A robot's cable bundle leaves the arm here for a free loop round the elbow, and has to be clamped and covered at this point. Two M6 screws, 46 mm to each side of the datum, hold the part down on a flat sheet whose top is 29 mm above the arm's machined faces; the flat runs from 13 mm on the shoulder side of the screws to 12 mm on the elbow side. The clamp is a saddle that holds the middle of the 24 mm bundle 17 mm below the part, 68 mm toward the elbow, on two M4 screws 27 mm to each side. The bundle's window in the arm ends 82 mm toward the elbow; beyond it the skin rises 3.8 mm above the machined faces. People lean on the edge with up to 500 N. 300 a year, in oily air.

The saddle sets the shape. Hung from a flat sheet, it would hold the bundle's underside at 29 - 17 - 12 = 0 mm, and the skin beyond the window would chafe the cables. So the part rises 13 mm between screws and saddle. Its underside is then at 42 mm and the bundle's at 13, about 9 mm clear of the skin.

Two folds in 4 mm sheet do this. The guard is 172 mm wide and 100 mm long. It starts 12 mm behind the screws, inside the flat it lies on, and ends 88 mm beyond them. There 500 N makes 44 N m, or 104 MPa across the screw holes. S355 leaves more than three times that before it bends.

The part is laser-cut, folded and powder-coated. The saddle's M4 threads are cut in the sheet itself, so the saddle can be closed on the cables first and the whole then screwed to the arm.

CAD program (FreeCAD, mm):

```python
"""Cable guard. x runs toward the elbow and z away from the arm; the brief's datum, midway between the M6 screws, is at x = 546, y = 0, and the arm's machined faces are at z = 265."""

import math
import FreeCAD as App
import Part
from FreeCAD import Vector

PLATE_SHEET = 4
CLEARANCE = {3: 3.4, 4: 4.5, 5: 5.5, 6: 6.6, 8: 9, 10: 11, 12: 13.5, 16: 17.5}
PLATE_HALF, PLATE_HOLES = 86, 46
CABLE_GUARD = [(534, 294), (562, 294), (578, 307), (634, 307)]
UPPER_PLATE_BOLTS = [Vector(546, y, 265) for y in (-PLATE_HOLES, PLATE_HOLES)]
SADDLE_BOLTS = [Vector(614, y, 307) for y in (-27, 27)]


def folded(section, thick):
    """Legs and bends."""
    start, first, second, end = [Vector(x, -PLATE_HALF, z) for x, z in section]
    angle = math.atan2(second.z - first.z, second.x - first.x)
    back = thick * math.tan(angle / 2)
    centre_up = first + Vector(-2 * back, 0, 2 * thick)
    centre_down = second + Vector(back, 0, -thick)

    def outline(height):
        """Edges of the sheet's face at a height above the section, from start to end."""
        inner = 2 * thick - height
        outer = thick + height
        a = [centre_up + Vector(math.sin(t), 0, -math.cos(t)) * inner for t in (0, angle / 2, angle)]
        b = [centre_down + Vector(-math.sin(t), 0, math.cos(t)) * outer for t in (angle, angle / 2, 0)]
        up = Vector(0, 0, height)
        return [
            Part.LineSegment(start + up, a[0]).toShape(),
            Part.Arc(*a).toShape(),
            Part.LineSegment(a[2], b[0]).toShape(),
            Part.Arc(*b).toShape(),
            Part.LineSegment(b[2], end + up).toShape(),
        ]

    up = Vector(0, 0, thick)
    end_edge = Part.LineSegment(end, end + up).toShape()
    start_edge = Part.LineSegment(start + up, start).toShape()
    wire = Part.Wire([*outline(0), end_edge, *reversed(outline(thick)), start_edge])
    return Part.Face(wire).extrude(Vector(0, 2 * PLATE_HALF, 0))


guard = folded(CABLE_GUARD, PLATE_SHEET)

CABLE_GUARD_HOLES = [Part.makeCylinder(CLEARANCE[6] / 2, 298 - 265, at) for at in UPPER_PLATE_BOLTS]
CABLE_GUARD_HOLES += [Part.makeCylinder(4 / 2, PLATE_SHEET, at) for at in SADDLE_BOLTS]

result = guard.cut(CABLE_GUARD_HOLES)
Part.show(result)
```
